Two magnets centre the spinning shaft of a vacuum pump. This is the iron of one; we need 2,000 a year.

- Shaft: a steel sleeve, 24 mm across and 14 mm long, free to move 0.15 mm before bearings catch it.
- Pull: 13 N at 0.6 A, along either of two crossed axes, both ways. Peak current is 2 A.
- Coils: finished, 200 turns, slid on from the bore. They start 14.5 mm from the axis, take 5.8 mm along their pole and 2.8 mm round it.
- Column: aluminium, 58 mm bore, heated to 130 °C for assembly. The core must stay tight at 120 °C.
- At 25 mm radius a 2.9 mm rod sets the angle. Lead bundles pass at 45, 135, 180, 225 and 315° from it, each needing 4 mm. The second core stands a quarter turn round on the same rod.
- A spacer ring, 55 mm inside, bears on one end.

Eight poles work as four pairs, one for each direction. The bore is 24.6 mm: a gap of 0.3 mm, twice the shaft's travel. At 0.6 A the field is μ₀ × 400 × 0.6 / 0.0006 = 0.50 T, and two poles of 6 × 12 mm pull 13 N.

The poles are straight, so finished coils slide on. Neighbouring coils would touch if the poles were wider than 2 × (14.5 × tan 22.5° − 2.8) = 6.4 mm.

Sheets of electrical steel are stamped, stacked and bonded; in solid iron, eddy currents would delay the pull. The yoke is 7 mm deep. At 2 A the gap alone would let the poles reach 1.7 T, but the lead holes behind them prevent it. Between a 4.5 mm hole and the two corners of its pole's root stand necks of 2.1 mm, together 4.3 mm for the flux of a 6 mm pole. They saturate near 2 T, which holds the poles to about 2 × 4.3/6 = 1.4 T and the yoke between them to 1.4 × 6/7 = 1.2 T; above about 1.7 A the pull hardly grows. At 0.6 A the necks carry only 0.50 × 6/4.3 = 0.7 T, so the 13 N stands.

The outside is 58.09 mm. The hot column opens by 0.15 mm to take it, and about 0.02 mm of grip remains at 120 °C.

Five of the six 4.5 mm holes pass the leads, and two 3 mm holes suit the rod, one for each position. All lie behind poles, which leaves the yoke whole between them.

The part in build123d (millimetres):

```python
"""Radial magnet core. Coils slide on the straight poles from the bore. The motor's core is a yoke with slots for its teeth."""

from collections import namedtuple
from itertools import accumulate
from math import cos, radians, sin
from build123d import *

COLUMN_Z = 54
CORE_D = 58
SLOT_D = 44
SLEEVE_D = 24
GAP = 0.3
MOTOR_GAP = 1
CORE_SHRINK = 0.09
Core = namedtuple("Core", "poles start width length build leads hole")
BEARING = Core(8, 0, 6, 12, 2.8, ("X1", "Y1", "COM", "X2", "Y2"), 0.6)
SENSOR = Core(4, 67.5, 5, 3, 1.5, ("OSCA", "X", "Y", "OSCB"), 0.6)  # its poles stand in line with the magnets
MOTOR = Core(6, 0, 6, 14, 4.7, ("U", "V", "W"), 1.2)
ROOT_NECK = 4.2
ROOT_L = 2
BOND = 0.02
SHORT_RING = 7
LONG_RING = 10
HOUSING_SPIGOT = 6
END_PLAY = 2
LOW_BEARING_Z, _, LOW_SENSOR_Z, _, MOTOR_Z, _, TOP_SENSOR_Z, _, TOP_BEARING_Z, CORES_TOP = accumulate([
    COLUMN_Z + HOUSING_SPIGOT + END_PLAY, BEARING.length, SHORT_RING, SENSOR.length, LONG_RING, MOTOR.length,
    LONG_RING, SENSOR.length, SHORT_RING, BEARING.length])
LEAD_R = 25
LEAD_HOLE = 4.5
KEY_AT = 67.5
KEY_HOLE = 3  # also every hole in the motor's yoke, which needs its iron for the magnet's flux
LEADS = {LOW_BEARING_Z: 157.5, MOTOR_Z: 202.5, TOP_BEARING_Z: 247.5, LOW_SENSOR_Z: 112.5, TOP_SENSOR_Z: -67.5}
BEARINGS, SENSORS = (LOW_BEARING_Z, TOP_BEARING_Z), (LOW_SENSOR_Z, TOP_SENSOR_Z)


def polar(r, angle, z=0):
    return r * cos(radians(angle)), r * sin(radians(angle)), z


def core_bore(c):
    return SLEEVE_D + 2 * (MOTOR_GAP if c == MOTOR else GAP)


def dovetail(play=0):
    neck, end = (SLOT_D / 2 - 0.5, ROOT_NECK / 2 + play), (SLOT_D / 2 + ROOT_L + play, MOTOR.width / 2 + play)
    return [(neck[0], -neck[1]), (end[0], -end[1]), end, neck]


def pole_angles(c):
    return [c.start + 360 / c.poles * i for i in range(c.poles)]


c = BEARING
stock = 0

keyed = [(KEY_AT - LEADS[z]) % 360 for z in (BEARINGS if c == BEARING else SENSORS)]
with BuildPart() as p:
    with BuildSketch():
        Circle((CORE_D + CORE_SHRINK) / 2 + stock)
        Circle(SLOT_D / 2, mode=Mode.SUBTRACT)
        if c == MOTOR:
            with PolarLocations(0, c.poles, c.start):
                Polygon(*dovetail(BOND), align=None, mode=Mode.SUBTRACT)
        else:
            with PolarLocations(SLOT_D / 2 - 5, c.poles, c.start):
                Rectangle(12, c.width)
            Circle(core_bore(c) / 2 - stock, mode=Mode.SUBTRACT)
        for a in range(0, 360, 45):
            if c != MOTOR or a not in pole_angles(c):
                with Locations(polar(LEAD_R, a)):
                    Circle((KEY_HOLE if c == MOTOR or a in keyed else LEAD_HOLE) / 2, mode=Mode.SUBTRACT)
    extrude(amount=c.length)

result = p.part
```
